- Closes the lower end of a machine stand's leg and carries the levelling foot.
- Leg: square steel tube 40 × 40 × 2.5 mm, cut square, joined permanently to the plate's top face.
- Levelling foot: M12 coarse stud on the tube's centre line. It must pass right through, as it reaches about 50 mm up into the leg. An 18 mm nut locks it from below.
- Load: the machine weighs up to 200 kg and may rock on two feet, so 1 kN downwards on one plate.
- Indoors on a workshop floor; painted together with the stand.
- 48 a year.

The plate has to give a stud thread and a seat for a tube, so one flat piece does both jobs. It is laser-cut from 12 mm S235, which welds to the leg without trouble.

- Thickness: 12 mm gives the M12 thread a full diameter of engagement, nearly seven turns. No nut has to be welded inside the tube.
- Outline: 50 × 50 mm leaves a 5 mm ledge all round the 40 mm tube for a fillet weld.
- Corners have a 4 mm radius, like the tube's.
- The thread is tapped right through, so the stud can rise into the leg as the foot is screwed in.

After tapping, the plate is tumbled to take off the laser's burr, then welded and painted with the stand. The thread is plugged from below while the stand is painted, as paint on its flanks would jam the stud.

The model, in build123d:

```python
"""Foot plate."""

from typing import NamedTuple
from build123d import *

PITCH = {2: 0.4, 3: 0.5, 4: 0.7, 5: 0.8, 6: 1, 8: 1.25, 12: 1.75}  # ISO 261, coarse
TUBE = 40
TUBE_R = 4
FOOT_PLATE_T = 12
FACES = {"+X": (1, 0, 0), "-X": (-1, 0, 0), "+Y": (0, 1, 0), "-Y": (0, -1, 0), "+Z": (0, 0, 1), "-Z": (0, 0, -1)}


class Holes(NamedTuple):
    """Like holes that enter one side of a piece; at lists their mouths."""
    name: str
    face: str
    at: list
    d: float
    depth: float
    kind: str = "drill"  # or tap, ream, flat
    blind: bool = False
    bore: tuple = (0, 0)  # counterbore: diameter, depth
    sink: float = 0  # countersink diameter
    pitch: float = 0


def tapped(name, face, at, m, depth, blind=False, pitch=0, bore=(0, 0)):
    return Holes(name, face, at, m, depth, "tap", blind, bore, pitch=pitch or PITCH[m])


FOOT_PLATE_HOLES = [tapped("levelling foot", "+Z", [(0, 0, FOOT_PLATE_T)], 12, FOOT_PLATE_T)]


def drill(sets):
    for h in sets:
        with Locations(*[Plane(p, z_dir=FACES[h.face]) for p in h.at]):
            if h.bore[0]:
                CounterBoreHole(h.d / 2, h.bore[0] / 2, h.bore[1], h.depth)
            elif h.sink:
                CounterSinkHole(h.d / 2, h.sink / 2, h.depth, 90)
            else:
                Hole(h.d / 2, h.depth)
            if h.kind == "tap" and h.blind:  # the core hole runs three pitches on
                Hole((h.d - h.pitch) / 2, h.depth + 3 * h.pitch)


def span(size):
    """A size is a pair of limits, or a width about zero."""
    return size if isinstance(size, tuple) else (-size / 2, size / 2)


def field(x, y, r=0, mode=Mode.ADD):
    x, y = span(x), span(y)
    with Locations((sum(x) / 2, sum(y) / 2)):
        if r:
            RectangleRounded(x[1] - x[0], y[1] - y[0], r, mode=mode)
        else:
            Rectangle(x[1] - x[0], y[1] - y[0], mode=mode)


def foot_plate_outline():
    with BuildSketch() as outline:
        field(TUBE + 10, TUBE + 10, TUBE_R)
    return outline.sketch


outline = foot_plate_outline()
thickness = FOOT_PLATE_T
holes = FOOT_PLATE_HOLES

with BuildPart() as plate:
    extrude(outline, thickness)
    drill(holes)

result = plate.part
```
